Wanted: the permanent pivot between the moving jaw and the squeezed handle of a pair of locking pliers.

- The jaw's heel is 7.2 mm thick and sits midway between the handle's two walls, each 1.5 mm thick. The walls measure 10.8 mm over their outsides.
- All three have 6.0 mm holes in line.
- The jaw turns on the pivot at every squeeze, for 25,000 lockings, and must stay free to turn.
- Load across the pivot: 6.8 kN from jaw to handle, shared by both walls.
- The outsides are touched by hands and gloves, so nothing may snag.
- It must not come loose, and needs no dismantling.
- Oil, dust and damp toolboxes. 100,000 a year.

A pivot that is never taken apart can be a rivet, cheaper than a screw and nut and unable to unwind. It is cold headed from 23MnB4, which is ductile enough to upset yet can be hardened along the shank, and zinc plated against damp.

The shank is 5.9 mm, leaving 0.1 mm of play for turning. Shear is 6800 / (2 × 27.3) = 124 MPa. Bending governs: each wall's 3.4 kN acts 2.85 mm from the centre of its half of the jaw, giving 3400 × 2.85 / 20.2 = 480 MPa. That is why the shank is hardened while the tail stays soft for setting.

Set, the rivet grips 10.8 mm, exactly over the walls. The 0.3 mm gaps beside the jaw must survive setting, so the tail is spun rather than struck. Both heads are 10 mm across, to spread the hold on thin sheet, and domed 2.6 mm high with a low rim, so gloves slide over them.

CAD program (CadQuery, mm):

```python
"""Heel rivet."""

import math

import cadquery as cq

moving_t = 7.2
moving_wall = 1.5
ear_half = moving_t / 2 + 0.3 + moving_wall
rivet_play = 0.1
heel_rivet = (6, 2 * ear_half, 10, 2.6)


def rivet(hole, grip, head_d, head_h):
    """As set, with two like heads: domed if they are high, else flat."""
    shank = (hole - rivet_play) / 2
    rim, crown = (head_d / 2, grip / 2 + 0.4), (0, grip / 2 + head_h)
    profile = (
        cq.Workplane("XZ")
        .lineTo(shank, 0)
        .lineTo(shank, grip / 2)
        .lineTo(head_d / 2, grip / 2)
    )
    if head_h > head_d / 5:
        rise = crown[1] - rim[1]
        dome_r = (rim[0] ** 2 + rise**2) / (2 * rise)
        half_angle = math.atan2(rim[0], dome_r - rise) / 2
        middle = (
            dome_r * math.sin(half_angle),
            crown[1] - dome_r * (1 - math.cos(half_angle)),
        )
        profile = profile.lineTo(*rim).threePointArc(middle, crown)
    else:
        profile = (
            profile.lineTo(head_d / 2, crown[1] - 0.5)
            .tangentArcPoint((-0.5, 0.5))
            .lineTo(*crown)
        )
    half = profile.close().revolve(360, (0, 0), (0, 1))
    return half.mirror("XY", union=True)


result = rivet(*heel_rivet)
```
